The moving end of a server's cable arm clips to the tail of the slide's inner member. Design the bracket between them.

The datum is the line of two 3 mm rivets, 5 mm above and below mid-height, in the member's 1 mm web. The bracket lies on the web's server face. The member ends 5 mm behind the rivets. When the slide runs out, the bracket travels over the other members, whose edges come within 0.2 mm of the level of that face, so nothing may hang below it beyond the web. The rivets' tails are to finish flush on the server's side.

The arm's clip fits 1.5 mm sheet. It enters an opening 5.6 mm high and slides forward in a 3 mm slot to its seat, about 16 mm behind the rivets. It needs at least 4 mm of free space behind the sheet there, and pulls with 25 N in any direction. 200,000 a year, indoors.

The clip fixes the sheet at 1.5 mm, and the load is small: 25 N on a 12 mm lever is 0.3 N·m, which across a 23 mm width gives 35 MPa. DC01 is enough, stamped in a progressive die and zinc plated.

The foot is flat and stays wholly on the server's side of the web, so it passes over the other members. Behind the rivets the sheet turns up by 70 degrees and back again, which lifts the tongue 4.6 mm and gives the clip its space. The tongue then leans 8 degrees further away from the slide.

The keyhole runs along the tongue: a 3 mm slot with a 5.6 by 5 mm opening at its rear, so the clip slides forward to seat near the bend, where the lever is short. The tongue narrows to 10 mm at the opening's rear end.

The rivet holes are countersunk only 0.5 mm deep. That leaves a 1 mm land under the tails and still lets them finish flush.

The model, in FreeCAD:

```python
"""Inner arm bracket, lying flat. The origin is midway between the rivets, on the web's server face.

In the rack x points down, y to the rear and z to the server. The 703 in ARM_RIVETS is the rivets' place along the slide and is not used here.
"""

import math

import FreeCAD as App
import Part
from FreeCAD import Vector

PLATE, PLATE_R = 1.5, 1.2
HOLE = 3.1
LAND = 0.5
T = 1
ARM_RIVETS = [(-5, 703), (5, 703)]


def polar(centre, radius, angle):
    """Point at a radius and angle from a centre."""
    a = math.radians(angle)
    return centre + Vector(0, radius * math.cos(a), radius * math.sin(a))


def upright(shape):
    """Edges of a shape that run along z."""
    edges = []
    for edge in shape.Edges:
        run = edge.Vertexes[-1].Point - edge.Vertexes[0].Point
        if math.hypot(run.x, run.y) < 1e-6 and abs(run.z) > 1e-6:
            edges.append(edge)
    return edges


def rounded(width, height, y):
    """Cutter for a round-cornered window in the tongue, centred at y."""
    box = Part.makeBox(width, height, 2 * PLATE, Vector(-width / 2, y - height / 2, -PLATE))
    return box.makeFillet(0.8, upright(box))


half, rise, lean = 11.5, 70, 8
outer = PLATE_R + PLATE

# centres of the two bends, in the plane of the bracket's side
lower = Vector(-half, -4.5 + 8.3, outer)
upper = polar(polar(lower, PLATE_R + outer, rise - 90), 2.2, rise)
mid_lower, mid_upper = rise / 2 - 90, (rise + lean) / 2 + 90

p1 = Vector(-half, -4.5, 0)
p2 = Vector(-half, lower.y, 0)
p3 = polar(lower, outer, rise - 90)
p4 = polar(upper, PLATE_R, rise + 90)
p5 = polar(upper, PLATE_R, lean + 90)
p6 = polar(upper, outer, lean + 90)
p7 = polar(upper, outer, rise + 90)
p8 = polar(lower, PLATE_R, rise - 90)
p9 = Vector(-half, lower.y, PLATE)
p10 = Vector(-half, -4.5, PLATE)

profile = Part.Wire([
    Part.LineSegment(p1, p2).toShape(),
    Part.Arc(p2, polar(lower, outer, mid_lower), p3).toShape(),
    Part.LineSegment(p3, p4).toShape(),
    Part.Arc(p4, polar(upper, PLATE_R, mid_upper), p5).toShape(),
    Part.LineSegment(p5, p6).toShape(),
    Part.Arc(p6, polar(upper, outer, mid_upper), p7).toShape(),
    Part.LineSegment(p7, p8).toShape(),
    Part.Arc(p8, polar(lower, PLATE_R, mid_lower), p9).toShape(),
    Part.LineSegment(p9, p10).toShape(),
    Part.LineSegment(p10, p1).toShape(),
])
part = Part.Face(profile).extrude(Vector(2 * half, 0, 0))
part = part.makeFillet(1.5, upright(part))

root = polar(upper, PLATE_R + PLATE / 2, lean + 90)
tongue = Part.makeBox(2 * half, 23.3, PLATE, Vector(-half, 0, -PLATE / 2))
tongue = tongue.fuse(Part.makeBox(10, 27.8, PLATE, Vector(-5, 0, -PLATE / 2))).removeSplitter()
tongue = tongue.makeFillet(1.5, [e for e in upright(tongue) if e.Vertexes[0].Y > 1])
# keyhole for the arm's clip
tongue = tongue.cut(rounded(3, 16, 14.2))
tongue = tongue.cut(rounded(5.6, 5, 21.8))
tongue.rotate(Vector(0, 0, 0), Vector(1, 0, 0), lean)
tongue.translate(Vector(0, root.y, root.z))

result = part.fuse(tongue).removeSplitter()
sink = HOLE / 2 + T - LAND
for x, y in ARM_RIVETS:
    result = result.cut(Part.makeCylinder(HOLE / 2, PLATE, Vector(x, 0, 0)))
    result = result.cut(Part.makeCone(0, sink, sink, Vector(x, 0, PLATE - sink)))

Part.show(result)
```
